Under a laboratory robot's beam hangs a post. Design the level member at its foot that carries a wash station in front and a bottle shelf behind. Distances run rearward along its centre line from the post's front screw.

- Post: two M4 screws from below, at 0 and 9 mm, through a spacer that bears on the member's top from −39 to 21 mm.
- Wash block, held from below: one M4 screw at −108 mm. A thumb screw with a 5.6 mm shoulder passes down through the member at −120 mm.
- Shelf on top, from 99 to 323 mm: M4 screws from above at 161 and 241 mm. It weighs 0.6 kg.
- Two full bottles of 1.5 kg each stand at 159 and 263 mm, both 87 mm to one side.
- The wash block's ledge will be cut to suit the member's thickness.
- Water and detergent drip on it.
- Quantity: 100 a year.

Everything lies on one line, so a straight flat bar does the job: sawn to 392 mm, drilled in a jig and powder-coated against the drips. I take 6061-T6, 30 × 10 mm.

The worst section is at the rear post screw. Bottles, shelf and the bar itself bend it there with about 7.4 N m. With a 4.5 mm hole, 25.5 mm of width is left, and the stress is 7,400 / (25.5 × 10² / 6) = 17 MPa. Stiffness decides the thickness: at 10 mm the rear end sags by about 0.8 mm and twists by 0.15°, at 6 mm it would be some 3.6 mm, and the bottles would visibly lean.

The shelf's screws and the wash block's fixed screw thread straight into the bar, which saves nuts in a wet place. The thumb screw gets a plain 6.2 mm hole, so that its shoulder passes. The bar ends 20 mm behind the last shelf screw; the shelf overhangs the rest.

CAD program (FreeCAD, mm):

```python
"""Wash bar. y runs rearward from a point 39 in front of the post's front screw; the underside is z = 0."""

import FreeCAD as App
import Part
from FreeCAD import Vector

CLEARANCE = {2: 2.4, 2.5: 2.9, 3: 3.4, 4: 4.5, 5: 5.5, 6: 6.6}
SHOULDER_HOLE = 6.2
CLAMP_HOLES = (39, 48)
BAR = (30, 10)
WASH_BAR_Y = (-92, 300)
WASH_SCREWS = (-158, -81)
WASH_FIX_Y = -69
SHELF_SCREWS = (200, 280)


def bore(points, d, depth):
    return [Part.makeCylinder(d / 2, depth, Vector(*point)) for point in points]


POST_HOLES = [(0, y, 0) for y in CLAMP_HOLES]


def make_wash_bar():
    bar = Part.makeBox(BAR[0], WASH_BAR_Y[1] - WASH_BAR_Y[0], BAR[1], Vector(-BAR[0] / 2, WASH_BAR_Y[0], 0))
    holes = bore(POST_HOLES, CLEARANCE[4], BAR[1])
    holes += bore([(0, WASH_SCREWS[1], 0)], SHOULDER_HOLE, BAR[1])
    holes += bore([(0, y, 0) for y in (*SHELF_SCREWS, WASH_FIX_Y)], 4, BAR[1])
    return bar.cut(holes)


result = make_wash_bar()
Part.show(result)
```
